Needed: a cover for the round opening in a robot's shoulder, which also holds a cable conduit on the shoulder's axis.

The opening is 132 mm across. Around it lies a flat seat inside a 160 mm recess, with four M5 threads on a 144 mm circle at 45°. The conduit is 34.5 mm thick and runs across the outside. Its clamp takes one M6 screw, 28 mm beside the conduit's centre. Nobody can hold a nut behind the cover once it is on.

As the shoulder swings, the conduit pulls with up to 100 N. The cover comes off for cable work. Workshop air, some splashing; 400 a year.

A flat disc does both jobs, so it is laser-cut from 5052-H32, which resists splashing, and powder-coated. At 154 mm across it leaves 3 mm to the recess all round and lies 11 mm onto the seat.

The clamp needs a thread that stays put. An 8.75 mm hole, 28 mm from the centre, is for a pressed-in M6 clinch nut, and the conduit then lies on the axis. The nut needs that size, +0.08 and -0: a hole of 8.7 mm would be 0.05 mm too small for its shank. Powder would narrow the hole, so it is masked for coating. The 3.04 mm sheet is thick enough for that nut, which a thin cover would not be. Treated as a disc held at its screw circle, it bows by only about 0.14 mm under 100 N.

Four 5.5 mm holes match the M5 threads.

The model, in CadQuery:

```python
"""Hub cover."""

import cadquery as cq

CLEAR = {2: 2.4, 3: 3.4, 4: 4.5, 5: 5.5, 6: 6.6, 8: 9, 10: 11, 12: 13.5, 20: 22}

cover = 154
cover_t = 3.04
cover_screws = 144  # pitch circle diameter
reach = 28  # from the conduit's centre to the clamp's screw
clinch_hole = 8.75  # an M6 nut in the hub cover, for the clamp that holds the conduit on the shoulder's axis; its hole is +0.08 -0, and masked for coating

result = (
    cq.Workplane("XY")
    .circle(cover / 2)
    .extrude(cover_t)
    .faces(">Z")
    .workplane(origin=(0, 0, 0))
    .tag("top")
    .polarArray(cover_screws / 2, 45, 360, 4)
    .hole(CLEAR[5])
    .workplaneFromTagged("top")
    .pushPoints([(reach, 0)])
    .hole(clinch_hole)
)
```
